- Last wheel of a toy car's drive; it must turn the rear axle without slipping.
- Axle: 2 mm steel with a collar, 3.2 mm across. Datum: the collar's face. From there a knurled seat, 2.3 mm across, runs 5.5 mm. The wheel comes on over the axle's end, which is knurled to 2.1 mm.
- Driven by a nylon pinion: 10 teeth, module 0.5, 20 degrees, shifted +0.3, 10 mm away, from 1 to 6 mm. Ratio 3:1.
- Another wheel fills the space up to 1 mm from the collar, down to 2.9 mm from the axle's axis. It may float 0.2 mm.
- Side wall at 7.7 mm; floor 9 mm below the axis.
- 1,440 rpm idle; 5.1 mN m running, 18 stalled, both ways.
- 200,000 a year, greased.

Stalled torque at the seat's radius is 18 / 1.15 = 16 N, which a knurl pressed into plastic carries without a key. I mould the wheel in acetal, because the pinion is nylon.

The bore is 2.22 mm. That slides over the 2.1 mm knurl at the axle's end without scraping it, and is 0.08 mm tight on the seat. A lead-in on the leading end starts it square, and the collar stops it.

Thirty teeth give the ratio, shifted by -0.3 to suit the pinion. The toothed rim is 15.75 mm across and 3 mm wide, from 2 to 5 mm off the collar: clear of the neighbouring wheel and wholly within the pinion's face.

Hubs run 2 mm out on both sides, 7 mm overall, for a long grip and little wobble. At 4.6 mm across they pass under the neighbouring wheel and still leave 1.2 mm of wall round the knurl. Rings 0.8 mm deep on both faces thin the web to 1.4 mm.

The model, in build123d:

```python
"""Axle gear. z = 0 is the toothed rim's face toward the collar; the collar's face lies at z = -2, and z runs away from it."""

import math
from build123d import *

DRAFT = 0.6  # degrees
LEAD_IN = 0.3
AXLE_GEAR_BORE = 2.22  # passes freely over the knurl at the axle's end
MODULE = 0.5
AXLE_SHIFT = 0.3  # of the pinion; this wheel has its opposite
ADDENDA = (0.95, 1.05)  # of pinions and wheels: a contact ratio of 1.39 or more, and 1.18 with all the bearings' play
TIP_CLEARANCE = 0.3
BACKLASH = 0.1  # comes off the wheels
AXLE_GEAR_TEETH = 30
GEAR_W = 3
AXLE_GEAR_HUB = 2  # on each side


def level(z, way=1, x=0, y=0):
    return Plane((x, y, z), (1, 0, 0), (0, 0, math.copysign(1, way)))


def outline(points, r=0, grow=0):
    with BuildSketch() as sketch:
        add(Face(Wire.make_polygon(points if Face(Wire.make_polygon(points)).normal_at().Z > 0 else points[::-1])))
        if grow:
            offset(amount=grow, kind=Kind.INTERSECTION)
        if r:
            fillet(sketch.vertices(), r)
    return sketch.sketch


def prism(sketch, plane, depth, draft=0):
    with BuildPart() as solid:
        with BuildSketch(plane):
            add(sketch)
        extrude(amount=depth, taper=draft)
    return solid.part


def cone(d, plane, length, draft=DRAFT):
    """A round boss, d across at its tip, that widens toward the plane."""
    return Solid.make_cone(d / 2 + length * math.tan(math.radians(draft)), d / 2, length, plane) if draft else Solid.make_cylinder(d / 2, length, plane)


def post(x, y, d, root, tip, draft=DRAFT):
    return cone(d, level(root, tip - root, x, y), abs(tip - root), draft)


def bore(x, y, d, mouth, end, lead_in=LEAD_IN):
    """A cored hole with a lead-in at its mouth."""
    plane = level(mouth, end - mouth, x, y)
    return Solid.make_cylinder(d / 2, abs(end - mouth), plane).fuse(Solid.make_cone(d / 2 + lead_in, d / 2, lead_in, plane))


def teeth(count, shift, kept=None):
    """A spur gear's outline with a tooth on +x, or a sector of it with a gap there."""
    pitch_r, angle = MODULE * count / 2, math.radians(20)
    (own, mate), thinned = (ADDENDA, 0) if shift > 0 else (ADDENDA[::-1], BACKLASH)
    base, tip, root = pitch_r * math.cos(angle), pitch_r + MODULE * (own + shift), pitch_r - MODULE * (mate + TIP_CLEARANCE - shift)
    involute = lambda r: math.tan(a := math.acos(min(base / r, 1))) - a
    half = lambda r: (MODULE * (math.pi / 2 + 2 * shift * math.tan(angle)) - thinned) / (2 * pitch_r) + involute(pitch_r) - involute(r)
    at = lambda r, a: (r * math.cos(a), r * math.sin(a))
    foot, step = max(base, root), 2 * math.pi / count
    flank = (foot, 0.6 * foot + 0.4 * tip, tip)
    middles = [(k - (kept - 1) / 2) * step for k in range(kept)] if kept else [k * step for k in range(count)]
    with BuildSketch() as gear:
        with BuildLine():
            for a in middles:
                for side in (-1, 1):
                    ThreePointArc(*(at(r, a + side * half(r)) for r in flank))
                    if root < foot:
                        Line(at(root, a + side * half(foot)), at(foot, a + side * half(foot)))
                Line(at(tip, a - half(tip)), at(tip, a + half(tip)))
                if not kept or a != middles[-1]:
                    Line(at(root, a + half(foot)), at(root, a + step - half(foot)))
            if kept:
                Polyline(at(root, middles[-1] + half(foot)), (0, 0), at(root, middles[0] - half(foot)))
        make_face()
    return gear.sketch


def turned(points):
    """A section (r, z) revolved about z."""
    with BuildPart() as solid:
        with BuildSketch(Plane.XZ):
            add(outline(points))
        revolve(axis=Axis.Z)
    return solid.part


def dish(outer, inner, face, way):
    """A ring that cores a gear's web."""
    return turned([(inner, face), (inner + 0.2, face + way * 0.8), (outer - 0.2, face + way * 0.8), (outer, face)])


with BuildPart() as gear:
    add(prism(teeth(AXLE_GEAR_TEETH, -AXLE_SHIFT), Plane.XY, GEAR_W))
    add([dish(5.5, 2.5, GEAR_W, -1), dish(5.5, 2.5, 0, 1)], mode=Mode.SUBTRACT)
    add([post(0, 0, 4.6, 1, -AXLE_GEAR_HUB), post(0, 0, 4.6, 2, GEAR_W + AXLE_GEAR_HUB)])
    add(bore(0, 0, AXLE_GEAR_BORE, -AXLE_GEAR_HUB, GEAR_W + AXLE_GEAR_HUB), mode=Mode.SUBTRACT)

result = gear.part
```
